Design the base of a small linear stage: it carries a guide rail, joins two upright plates 197 mm apart and bolts to a flat table. Heights are from the table, sideways sizes from the centreline. The centred rail, 12 wide and 192 long, has its underside at 13 and eight M3 screws at 25 mm pitch that reach 6.5 below it; its carriage is 27 wide with its top at 26, and a 42 wide block travels above with its underside at 25.5. Each plate brings two M5 screws at ±10, height 10, reaching 13.2 past the plate, and two 3 mm dowels at ±17.5, height 8, standing out 4; thrust of up to 1,200 N pushes either plate outward at height 43. The table's M4 screws come up in two rows 30 apart into loose square nuts, 7 x 7 x 3.2, and switches may be hung on the sides. Indoors, dry; 1,500 a year.

Everything except the holes runs the full length, so an extrusion fits. At 1,500 a year it uses about 296 m, enough to pay for a die in 6063-T6.

The section is 42 x 25 mm, which leaves 0.5 mm under the travelling block. Its channel is 29 wide and gives the carriage 1 mm on each side. The floor is extruded at 15 and milled to 13 for the rail, since an extruded face is not straight enough. That seat is 12.4 wide: the rail is pushed against one shoulder, and its width tolerance falls into the 0.4 mm on the other side.

Slots 7.4 wide hold the square nuts and stop them turning, two below and one in each flank. A 1 mm relief keeps the middle of the underside off the table.

The plate screws' ports are extruded at 4.2 mm, tap size for M5, and tapped 15 deep. Dowel holes are reamed to 3.02 for a sliding fit. Clear anodising finishes it.

The part in CadQuery (millimetres):

```python
"""Bed."""

import math
import cadquery as cq

EDGE = 0.3  # broken edges and hole mouths
DRILL_POINT = 140
PITCH = {2: 0.4, 3: 0.5, 4: 0.7, 5: 0.8, 6: 1}
TAP_DRILL = {3: 2.5, 4: 3.3, 5: 4.2, 6: 5}
TAP_RUN_OUT = 3  # pitches drilled past a blind thread
PIN_SLIP_D = 3.02
PIN_DRILL = 2.8
REAM_RUN_OUT = 1  # drilled past a blind reamed hole
BED_L, BED_W, BED_H = 197, 42, 25
BED_R, BED_FILLET = 1, 0.4
CHANNEL_W = 29
CHANNEL_Z = 15  # floor of the channel
RELIEF_W, RELIEF_H = 19, 1  # keeps the middle of the underside off the host's table
SLOT_MOUTH, SLOT_LIP = 4.5, 1.5
SLOT_W, SLOT_H = 7.4, 3.6  # room for an M4 square nut
FOOT_SLOT_Y, FLANK_SLOT_Z = 15, 18.5
SEAT_Z, SEAT_PLAY = 13, 0.4  # milled rail seat; the rail bears on its datum shoulder at -y, and all the play lies at +y
PORT_Y, PORT_Z, PORT_THREAD = 10, 10, 15  # screw ports, tapped M5 at both ends
DOWEL_Y = 17.5
DOWEL_Z = 8
DOWEL_DEPTH = 5
RAIL_THREAD = 7.5  # depth of the M3 threads under the rail
RAIL_W = 12
RAIL_PITCH, RAIL_HOLES = 25, 8
SEAT_W, SEAT_Y = RAIL_W + SEAT_PLAY, SEAT_PLAY / 2
RAIL_SCREWS_X = [BED_L / 2 + (i - (RAIL_HOLES - 1) / 2) * RAIL_PITCH for i in range(RAIL_HOLES)]
PORTS = [(side * PORT_Y, PORT_Z) for side in (-1, 1)]
DOWELS = [(side * DOWEL_Y, DOWEL_Z) for side in (-1, 1)]


def facing(origin, normal):
    """A place whose z is the outward normal of a face."""
    return cq.Plane(origin=origin, normal=normal).location


def drilled_depth(size, thread):
    return thread + TAP_RUN_OUT * PITCH[size]


def hole(*steps, mouth=EDGE, point=False):
    """The room of a hole that runs down from z = 0 through steps of (diameter, depth), with a chamfered mouth."""
    outline, top = [(0, 0), (steps[0][0] / 2 + mouth, 0)], mouth
    for d, depth in steps:
        outline += [(d / 2, -top), (d / 2, -depth)]
        top = depth
    tip = d / 2 / math.tan(math.radians(DRILL_POINT / 2)) if point else 0
    outline.append((0, -depth - tip))
    return cq.Workplane("XZ").polyline(outline).close().revolve(360, (0, 0, 0), (0, 1, 0))


def tapped(size, thread):
    """The room of a blind tapped hole."""
    return hole((size, thread), (TAP_DRILL[size], drilled_depth(size, thread)), mouth=EDGE / 2, point=True)


def extrusion():
    """The extruded bar, with y across and z up."""
    channel = (
        cq.Workplane("XY")
        .box(BED_L, CHANNEL_W, BED_H, centered=(False, True, False))
        .translate((0, 0, CHANNEL_Z))
    )
    foot, top = (RELIEF_W + RELIEF_H) / 2, (RELIEF_W - RELIEF_H) / 2
    relief = (
        cq.Workplane("YZ")
        .polyline([(-foot, 0), (foot, 0), (top, RELIEF_H), (-top, RELIEF_H)])
        .close()
        .extrude(BED_L)
    )
    slot = (
        cq.Workplane("YZ")
        .polyline([
            (-SLOT_MOUTH / 2, 0),
            (SLOT_MOUTH / 2, 0),
            (SLOT_MOUTH / 2, SLOT_LIP),
            (SLOT_W / 2, SLOT_LIP),
            (SLOT_W / 2, SLOT_LIP + SLOT_H),
            (-SLOT_W / 2, SLOT_LIP + SLOT_H),
            (-SLOT_W / 2, SLOT_LIP),
            (-SLOT_MOUTH / 2, SLOT_LIP),
        ])
        .close()
        .extrude(BED_L)
    )
    bar = (
        cq.Workplane("XY")
        .box(BED_L, BED_W, BED_H, centered=(False, True, False))
        .cut(channel)
        .cut(relief)
    )
    for side in (-1, 1):
        flank_slot = slot.rotate((0, 0, 0), (1, 0, 0), side * 90)
        bar = bar.cut(slot.translate((0, side * FOOT_SLOT_Y, 0)))
        bar = bar.cut(flank_slot.translate((0, side * BED_W / 2, FLANK_SLOT_Z)))
    corners = "(<Y or >Y) and (<Z or >Z)"
    bar = bar.edges(f"|X and (not ({corners}))").fillet(BED_FILLET)
    bar = bar.edges(f"|X and ({corners})").fillet(BED_R)
    ports = cq.Workplane("YZ").pushPoints(PORTS).circle(TAP_DRILL[5] / 2).extrude(BED_L)
    return bar.cut(ports)


rail_thread = tapped(3, RAIL_THREAD)
port_thread = hole((5, PORT_THREAD), mouth=EDGE / 2)
dowel_hole = hole((PIN_SLIP_D, DOWEL_DEPTH), (PIN_DRILL, DOWEL_DEPTH + REAM_RUN_OUT), point=True)

seat = (
    cq.Workplane("XY")
    .box(BED_L, SEAT_W, BED_H, centered=(False, True, False))
    .translate((0, SEAT_Y, SEAT_Z))
)
bed = extrusion().cut(seat)
for x in RAIL_SCREWS_X:
    bed = bed.cut(rail_thread.translate((x, 0, SEAT_Z)))
for x, way in ((0, -1), (BED_L, 1)):
    for room, places in ((port_thread, PORTS), (dowel_hole, DOWELS)):
        for y, z in places:
            bed = bed.cut(cq.Workplane(obj=room.val().moved(facing((x, y, z), (way, 0, 0)))))

result = bed
```
